Inside a driven wheel of 203 mm diameter, a fixed carrier must hold the wheel shaft's two bearings (20 × 42 × 12). Measured outward from its mounting face, the bearings are centred at 10 and 25 mm, and a 47 × 7 mm shaft seal ends at 39 mm; the turning hub flange begins at 40. The mounting face meets a reducer with a 46 mm spigot, 2 mm high, and four M4 cap screws on a 68 mm circle pass through into the motor housing. All of it stands within the hub's 80 mm bore. The wheel's centre plane is 8 mm from the face and carries 0.9 kN, plus 250 N sideways at the floor. Floors are wet-mopped. The yearly need is 400.

Every surface is round and shares one axis, so I turn it from a 6061-T6 billet and drill only the four screw holes.

A 3 mm shoulder, 37 mm in bore, separates the two 42 mm seats. One bearing enters from each end and stops against it. The wheel's centre plane falls 2 mm from the middle of the inner bearing, so that one takes all the weight. The side force adds 250 N × 101.5 mm / 15 mm = 1.7 kN on each, still within what a bearing of this size carries.

The nose is 54 mm outside: 6 mm of wall round the bearings and 3.5 mm round the seal. It also leaves 3.5 mm beside the heads of the cap screws. The flange is 76 mm across and 7 mm thick, which clears the turning hub by 2 mm all round. A 46.05 mm recess centres the nose on the reducer, and the front end stops 1 mm short of the hub flange.

The part in CadQuery (millimetres):

```python
"""Bearing nose. z runs outward along the wheel's axis; the mounting face lies at z = 53."""

import cadquery as cq

CLEAR = {3: 3.4, 4: 4.5, 5: 5.5, 6: 6.6, 8: 9}
TIE_PCD = 68
BEARING_NOSE = ([(75, 53), (76, 53.5), (76, 59.5), (75, 60), (54, 60), (54, 91.5), (53, 92)],
                [(47, 53), (46.05, 53.5), (46.05, 55.5), (43, 55.5), (42, 56), (42, 69), (37, 69), (37, 72), (42, 72), (42, 84), (43, 84.5), (47, 84.5), (47, 91.2), (47.6, 92)])


def half_section(outside, bore):
    return cq.Workplane("XZ").polyline([(d / 2, z) for d, z in outside + bore[::-1]]).close()


holes = (
    cq.Workplane("XY", origin=(0, 0, 53))
    .polarArray(TIE_PCD / 2, 45, 360, 4)
    .circle(CLEAR[4] / 2)
    .extrude(7.1)
)

piece = half_section(*BEARING_NOSE).revolve(360, (0, 0, 0), (0, 1, 0))

result = piece.cut(holes)
```
